Inside the bent neck of a robot's welding torch, one piece must bring 350 A at 60% duty, the shielding gas and a 4 mm wire liner to the contact tip. From its upper end, the datum, the first 20 mm plug into an Ø14.04 contact socket with an O-ring. Below that it lies in a steel jacket of Ø16 bore, with a 1 mm insulating sleeve between. The lower end is 157 mm down and 49 mm aside, pointing 30° off the vertical, and takes a tip holder with a male M10 × 1 thread 10 long. The arc heats it, and 400 a year are fitted.

Current, gas and wire all fit one copper tube. The socket and sleeve set the outside at Ø14. A 2.5 mm wall gives 90 mm² of copper, so 350 A means 3.9 A/mm². Over a length of 169 mm the tube loses about 4 W while the arc burns, little beside the arc's own heat.

That wall leaves a 9 mm bore, which is also the core size for M10 × 1, so the end is tapped 12 deep without drilling. The thread leaves 2 mm of wall. Round the 4 mm liner the gas keeps a ring of 2.5 mm.

The path is 56 mm straight, one 30° bend of 60 mm radius, and 82 mm straight. A rigid bent tube could not be pushed through a bent jacket with only 1 mm of sleeve around it. So tube, sleeve and jacket are slid together straight and bent as one.

The upper end has a lead-in. The socket's O-ring stands 0.5 mm into the bore all round and narrows it to Ø13, so a square end's sharp Ø14 edge would cut it and let gas leak. The lead-in is 2 mm long at 20° to the axis, down to Ø12.5, so the end enters the ring with 0.2 mm to spare all round. Its two edges are rounded to 0.5 mm.

The part in build123d (millimetres):

```python
"""Neck conductor. Its upper end, the datum, is at x = 0, z = -280; down is -z and aside is +x."""

import math
from build123d import *

CENTRE = (0, 0)


def polar(r, angle, at=CENTRE):
    return at[0] + r * math.cos(math.radians(angle)), at[1] + r * math.sin(math.radians(angle))


NECK_TOP = -300
NECK_STRAIGHT = 36
NECK_RADIUS = 60
NECK_ANGLE = 30
NECK_RUN = 82
CONDUCTOR_D = 14
CONDUCTOR_WALL = 2.5
TIP_THREAD = 10
CONDUCTOR_TOP = NECK_TOP + 20
LEAD = 2  # lead-in at the upper end: length, angle to the axis, and radius of its edges
LEAD_ANGLE = 20
LEAD_EDGE = 0.5
CUT = Mode.SUBTRACT


def neck_end():
    """The place of the neck's threaded end; its z points at the work."""
    x, z = polar(NECK_RUN, NECK_ANGLE - 90, polar(NECK_RADIUS, 180 + NECK_ANGLE, (NECK_RADIUS, NECK_TOP - NECK_STRAIGHT)))
    return Pos(x, 0, z) * Rot(0, 180 - NECK_ANGLE, 0)


def neck_tube(outside, inside, top):
    """One of the neck's three layers, which are slid into each other straight and bent as one."""
    with BuildPart() as tube:
        with BuildLine(Plane.XZ) as path:
            straight = Line((0, top), (0, NECK_TOP - NECK_STRAIGHT))
            bend = JernArc(straight @ 1, straight % 1, NECK_RADIUS, NECK_ANGLE)
            PolarLine(bend @ 1, NECK_RUN, NECK_ANGLE - 90)
        with BuildSketch(Plane.XY.offset(top)):
            Circle(outside / 2)
            Circle(inside / 2, mode=CUT)
        sweep(path=path.line)
    return tube.part


with BuildPart() as conductor:
    add(neck_tube(CONDUCTOR_D, CONDUCTOR_D - 2 * CONDUCTOR_WALL, CONDUCTOR_TOP))
    with Locations(neck_end()):  # M10 x 1 for the tip holder
        Cylinder(TIP_THREAD / 2, 24, mode=CUT)
    slope = math.tan(math.radians(LEAD_ANGLE))
    with BuildSketch(Plane.XZ):  # the lead-in spreads the socket's O-ring; its cut runs 1 past the tube
        Polygon((CONDUCTOR_D / 2 - (LEAD + 1) * slope, CONDUCTOR_TOP + 1), (CONDUCTOR_D / 2 + slope, CONDUCTOR_TOP - LEAD - 1),
                (CONDUCTOR_D / 2 + slope, CONDUCTOR_TOP + 1), align=None)
    revolve(axis=Axis.Z, mode=CUT)
    fillet(conductor.edges().filter_by(GeomType.CIRCLE).filter_by(lambda e: e.radius > TIP_THREAD / 2 and e.center().Z > CONDUCTOR_TOP - LEAD - 0.1), LEAD_EDGE)

result = conductor.part
```
